- Tongs on hooks and a cloth hang from this part, at the outer end of a grill cart's side table.
- It mounts on the table's end wall, which is upright, 610 mm wide and 60 mm high. Datum: the middle of the wall's top edge.
- M6 threads are ready in the wall, 230 mm to each side and 32 mm down.
- Load: 20 N downward, anywhere along it.
- When the table is folded, the wall faces the ground and a fixed wire lies 37 mm from it. The part must stay clear of that wire.
- People brush past it, and it gets rain and grease.
- Needed: 20,000 a year.

Hooks need a gap behind the rail, and the folded table limits how far it may stand out. I step a flat strip: its middle stands with its face 10 mm from the wall, which leaves 8.8 mm behind it for a hook or a cloth and 27 mm to the wire.

The strip is 28 mm high and 486 mm long, in 1.2 mm 430 stainless, which needs no coat for hooks to scratch. Set on edge, it has 157 mm³ against a downward load. 20 N in the middle of the 460 mm between screws gives 2.3 Nm, or 15 MPa. It is much softer against an outward pull, so it is no handle.

Each end has a 28 mm foot with a 6.6 mm hole, 15 mm from the step, so the screw head sits flat. Corners are rounded to 4 mm for people passing. Piercing, blanking and two steps on the brake make it.

The model, in FreeCAD:

```python
"""End rail. Origin on the wall's face, midway between the screws, 32 mm below the middle of the wall's top edge; -X points away from the wall, Z up."""

import FreeCAD as App
import Part
from FreeCAD import Vector

SIDES = (-1, 1)
STOUT = 1.2
CLEAR = 6.6
RAIL_L = 486
RAIL_H = 28
RAIL_OFF = 10
RAIL_FOOT = 28
RAIL_SCREW = 230


def edges_at(shape, *points):
    """Edges whose middle is at one of the points, or at its mirror image in Y or Z."""
    found = []
    for edge in shape.Edges:
        c = edge.CenterOfMass
        middle = Vector(c.x, abs(c.y), abs(c.z))
        if any(middle.distanceToPoint(Vector(*p)) < 0.001 for p in points):
            found.append(edge)
    return found


t = STOUT
foot = RAIL_L / 2 - RAIL_FOOT  # middle of the sheet where it steps down to the foot
half = [
    (-RAIL_OFF, foot + t / 2),
    (-t, foot + t / 2),
    (-t, RAIL_L / 2),
    (0, RAIL_L / 2),
    (0, foot - t / 2),
    (t - RAIL_OFF, foot - t / 2),
]

# Folded sheet, bent with an inner radius of t
outline = half + [(u, -v) for u, v in half[::-1]]
wire = Part.makePolygon([Vector(u, v, -RAIL_H / 2) for u, v in outline + outline[:1]])
rail = Part.Face(wire).extrude(Vector(0, 0, RAIL_H))
inside = edges_at(rail, (-t, foot + t / 2, 0), (t - RAIL_OFF, foot - t / 2, 0))
rail = rail.makeFillet(t, inside)
outside = edges_at(rail, (-RAIL_OFF, foot + t / 2, 0), (0, foot - t / 2, 0))
rail = rail.makeFillet(2 * t, outside)

# Rounded ends of the feet
rail = rail.makeFillet(4, edges_at(rail, (-t / 2, RAIL_L / 2, RAIL_H / 2)))

# Screw holes
holes = [
    Part.makeCylinder(CLEAR / 2, t, Vector(-t, s * RAIL_SCREW, 0), Vector(1, 0, 0))
    for s in SIDES
]

result = rail.cut(holes)
Part.show(result)
```
